The head of a screwdriving machine needs a backbone that keeps driver slide and screw nose in one line. Origin is on the plate's front face, 43 mm behind the bit's line; x is to the right, h up.

On its front it carries:
- a guide rail 12 mm wide and 220 long, upright, centred on x 0, h 20, M3 every 25 mm
- the nose's bracket, 58 mm wide: M4 at x ±16, h −158 and −184, two 4 mm dowels at x 0, h −152 and −188
- an air cylinder's bracket, up to 120 N, fixed from behind by M4 at x 39 and 52, h 160.5
- a flat switch: M3 at x −24, h −3.

Three spare holes for M5, at x −46, h 98, 124 and 150, are counterbored 3 mm deep in the front, for later additions behind the plate.

Behind it lies a carrier plate with M5 threads at x ±46, h 20, 46 and 72; it must come back to the same place after removal. Two things on the carrier stand beside the head's plate: screw heads 8.5 mm wide at x ±61, h 23, and a damper's bracket at x 46 to 60, h −14 to 10. Below h 12 the head should be slim, to pass between tall products. One head per machine, 300 machines a year.

Line is kept by dowels, not by screws. Two 4 mm dowels at x 8 stand against the rail's edge, 120 mm apart, and set it upright. They reach through the back into the carrier plate and locate the head there too. Two more carry the nose's bracket. All four seats are reamed in the same set-up, so rail and nose agree.

The plate is 8 mm 6061-T6: M3 and M4 threads go right through it, and each dowel has 8 mm of seat. It is 112 mm wide where carrier and cylinder are fixed, then steps in to a tongue 68 mm wide, and 58 mm at the nose's bracket.

The tongue is the soft place. Between the rail's lower end at h −90 and the bracket, the plate bends alone. The guide doesn't need to reach lower, so I accept that. Inner corners have a 5 mm radius for the cutter. It is anodised.

The model, in FreeCAD:

```python
"""Head plate; y is the height h, and z is 0 on its front."""

import FreeCAD as App
import Part
from FreeCAD import Vector

SMALL_RAIL_L = 220
SMALL_PITCH = 25
SMALL_RAIL_W = 12
HEAD_PLATE_T = 8
HEAD_SCREW_X, HEAD_SCREW_H, HEAD_SPARE_H, HEAD_RAIL_H = 46, (20, 46, 72), (98, 124, 150), 20
HEAD_DOWEL_H, NOSE_DOWEL_H = (-45, 75), (-152, -188)
CYLINDER_H = 166
CYLINDER_SCREW_X = (39, 52)
NOSE_SCREW_X = 16
NOSE_SCREW_H = (-158, -184)
DEPTH_SWITCH_AT = (-24, -16)
CLEAR = {3: 3.4, 4: 4.5, 5: 5.5, 6: 6.6, 8: 9.0}
COUNTERBORE = {3: 6, 4: 7.5, 5: 9.5}
PRESS = 0.02
DOWN = Vector(0, 0, -1)
BOTH = (-1, 1)


def row(length, pitch, middle=0):
    """The holes of a rail, 10 from its ends."""
    return [middle - length / 2 + 10 + k * pitch for k in range(round((length - 20) / pitch) + 1)]


def symmetric(half):
    """A whole outline from its right half."""
    return half + [(-x, *rest) for x, *rest in reversed(half) if x]


def prism(points, span):
    """Extrudes an outline along z; a third number rounds that corner."""
    corners = [Vector(p[0], p[1], span[0]) for p in points]
    face = Part.Face(Part.makePolygon(corners + corners[:1]))
    solid = face.extrude(Vector(0, 0, span[1] - span[0]))
    middle = (span[0] + span[1]) / 2
    for radius in sorted({p[2] for p in points if len(p) > 2}):
        places = [Vector(p[0], p[1], middle) for p in points if len(p) > 2 and p[2] == radius]
        edges = [e for e in solid.Edges if any(e.CenterOfMass.distanceToPoint(at) < 0.001 for at in places)]
        solid = solid.makeFillet(radius, edges)
    return solid


def drill(part, points, d, depth):
    """Cuts round holes from the front."""
    return part.cut([Part.makeCylinder(d / 2, depth, Vector(x, y, 0), DOWN) for x, y in points])


def seat(part, points, d, depth):
    """A reamed or bored hole, H7, with its lead-in."""
    mouth = d + (0.6 if d < 10 else 1)
    part = drill(part, points, d, depth)
    return part.cut([Part.makeCone(mouth / 2, d / 2, (mouth - d) / 2, Vector(x, y, 0), DOWN) for x, y in points])


def counterbore(part, points, m, depth, deep):
    part = drill(part, points, CLEAR[m], depth)
    return drill(part, points, COUNTERBORE[m], deep)


HEAD_SCREWS = [(side * HEAD_SCREW_X, h) for side in BOTH for h in HEAD_SCREW_H]
NOSE_SCREWS = [(side * NOSE_SCREW_X, h) for side in BOTH for h in NOSE_SCREW_H]
HEAD_DOWELS, NOSE_DOWELS = [(SMALL_RAIL_W / 2 + 2, h) for h in HEAD_DOWEL_H], [(0, h) for h in NOSE_DOWEL_H]  # the first pair is also the rail's datum
CYLINDER_BRACKET_T = 11
DEPTH_SCREW = (DEPTH_SWITCH_AT[0], DEPTH_SWITCH_AT[1] + 13)


def make_head_plate():
    part = prism(symmetric([(56, 172, 3), (56, 12, 3), (34, 12, 5), (34, -146), (29, -151, 5), (29, -194, 3)]), (-HEAD_PLATE_T, 0))
    part = drill(part, HEAD_SCREWS, CLEAR[5], HEAD_PLATE_T)
    part = counterbore(part, [(-HEAD_SCREW_X, h) for h in HEAD_SPARE_H], 5, HEAD_PLATE_T, 3)
    part = drill(part, [(0, h) for h in row(SMALL_RAIL_L, SMALL_PITCH, HEAD_RAIL_H)], 3, HEAD_PLATE_T)
    part = drill(part, NOSE_SCREWS, 4, HEAD_PLATE_T)
    part = seat(part, HEAD_DOWELS + NOSE_DOWELS, 4 - PRESS, HEAD_PLATE_T)
    part = drill(part, [DEPTH_SCREW], 3, HEAD_PLATE_T)
    part = drill(part, [(x, CYLINDER_H - CYLINDER_BRACKET_T / 2) for x in CYLINDER_SCREW_X], CLEAR[4], HEAD_PLATE_T)
    return part


result = make_head_plate()
Part.show(result)
```
